- What it does: takes torque from a spur wheel in a robot's wrist and drives a bevel ring gear at 3.8 to 1.
- Measured from the ring gear's axis, which it meets at a right angle:
  - ring gear: 38 straight teeth, module 2, 20°, 10 mm wide, profile shift −0.4
  - a 12.3 mm hole through the housing wall, just before 51
  - needle bearing 12 × 24 × 13 mm at 51 to 64
  - ball bearing 10 × 26 × 8 mm at 80 to 88, with a 0.5 mm shim in front of it that sets the gear
  - spur wheel pressed on from 88, bore 9.99 mm, with a 2 × 2 × 14 mm key
- Peak torque at the ring gear: 30 Nm, both ways.
- Works in grease.
- Quantity: 2,400 a year.

The ratio makes this a 10-tooth pinion. So few teeth would be undercut, and a shift of +0.4 just avoids that while pairing with the ring's −0.4.

Pinion and shaft are one piece, because the 12 mm shank leaves no room for a joint. The teeth overhang the needle bearing's middle by 24 mm. At 30 Nm the shaft carries 30 / 3.8 = 7.9 Nm, the tooth force is about 960 N, and the shank bends with 23 Nm: 138 MPa.

The shank stays at 12.01 mm through the wall and the needle bearing up to 79.5. There it steps to 10.005 mm, and that shoulder holds the shim against the ball bearing. The same 10 mm length carries the wheel and its key, and ends at 105.

It is turned from 16MnCr5, keyed, its tooth gaps milled, case-hardened and lapped, with the journals ground.

CAD program (CadQuery, mm):

```python
"""Secondary shaft."""

import cadquery as cq
from math import acos, atan2, cos, degrees, hypot, pi, radians, sin, tan

lead_in = 0.5
cut_play, honing_stock = 0.04, 0.005  # in modules a mesh; off each flank
K5 = 0.01
shim = 0.5  # chosen at assembly, in steps of 0.02, to preload a pair of bearings or to set a bevel gear
bevel_cutter = 1.5  # a ball mill, which leaves round roots
small_key_width = 2
key_length = 14
small_key_sunk = 1.1

# bevel pinion
module, teeth, mate, face = 2, 10, 38, 10
addendum, shift = 0.9, 0.4
run_in, run_out = 2, 1.5
cone = atan2(teeth, mate)
cone_distance = module * hypot(teeth, mate) / 2
toe = 1 - face / cone_distance
bevel_tip = (addendum + shift) * module

secondary_bearings = (51, 80)
secondary_head, secondary_key = 38.6, 96.5
secondary_end = 105


def polar(r, angle):
    return r * cos(radians(angle)), r * sin(radians(angle))


def thinning(module):
    """By how much a finished tooth is thinner than one without play."""
    return cut_play * module / 2 + 2 * honing_stock


def half_tooth(module, teeth, shift, play, r):
    """Half the angle that a 20 degree involute tooth takes up at radius r."""
    pressure = radians(20)
    local = acos(min(1, module * teeth / 2 * cos(pressure) / r))
    return degrees((pi / 2 + 2 * shift * tan(pressure) - play / module) / teeth + tan(pressure) - pressure - tan(local) + local)


def on_cone(height, across=0, share=1):
    """A point of the back cone, height above the pitch cone, drawn in toward the apex to a share of its distance."""
    r, z = module * teeth / 2 + height * cos(cone), module * mate / 2 - height * sin(cone)
    return cq.Vector(r * share, across * share, z * share)


def bevel_blank():
    """The (r, z) line of the teeth's tips, from toe to heel."""
    return [(p.x, p.z) for p in (on_cone(bevel_tip, 0, share) for share in (toe, 1))]


def bevel_gap():
    """Half a tooth gap on the back cone as (height, across): the root, then the flank from its foot to its top."""
    flat_teeth = teeth / cos(cone)
    radius = module * flat_teeth / 2

    def flank(height):
        x, y = polar(radius + height, 180 / flat_teeth - half_tooth(module, flat_teeth, shift, thinning(module), radius + height))
        return x - radius, y

    for step in range(300):
        foot, above = flank(-step / 100), flank(0.01 - step / 100)
        slope = atan2(above[1] - foot[1], above[0] - foot[0])
        if foot[1] / cos(slope) <= bevel_cutter / 2 / toe + 0.02:
            break
    return [(foot[0] + foot[1] * tan(slope) - foot[1] / cos(slope), 0), *[flank((bevel_tip + 0.2 + step / 100) * k / 5 - step / 100) for k in range(6)]]


def gap_section(share):
    (root, *left), (_, *right) = ([on_cone(h, side * a, share) for h, a in bevel_gap()] for side in (1, -1))
    return cq.Wire.assembleEdges([
        cq.Edge.makeSpline(left[::-1]),
        cq.Edge.makeThreePointArc(left[0], root, right[0]),
        cq.Edge.makeSpline(right),
        cq.Edge.makeThreePointArc(right[-1], on_cone(bevel_tip + 0.5, 0, share), left[-1]),
    ])


blank = bevel_blank()
head_r, end_r = (12 + K5) / 2, (10 + K5 / 2) / 2
shoulder = secondary_bearings[1] - shim
outside = [
    (0, blank[0][1]),
    *blank,
    (8, secondary_head),
    (head_r, secondary_head),
    (head_r, shoulder),
    (end_r, shoulder),
    (end_r, secondary_end - lead_in),
    (end_r - lead_in, secondary_end),
    (0, secondary_end),
]
shaft = cq.Workplane("XZ").polyline(outside).close().revolve(360, (0, 0, 0), (0, 1, 0))

# straight bevel teeth, one of them on +X
gap = cq.Workplane(obj=cq.Solid.makeLoft(
    [gap_section(toe - run_in / cone_distance), gap_section(1 + run_out / cone_distance)], True))
for k in range(teeth):
    shaft = shaft.cut(gap.rotate((0, 0, 0), (0, 0, 1), 360 * (k + 0.5) / teeth))

keyseat = (
    cq.Workplane("YZ")
    .workplane(offset=5 - small_key_sunk)
    .center(0, secondary_key)
    .slot2D(key_length, small_key_width, 90)
    .extrude(small_key_sunk + 0.1)
)

result = shaft.cut(keyseat)
```
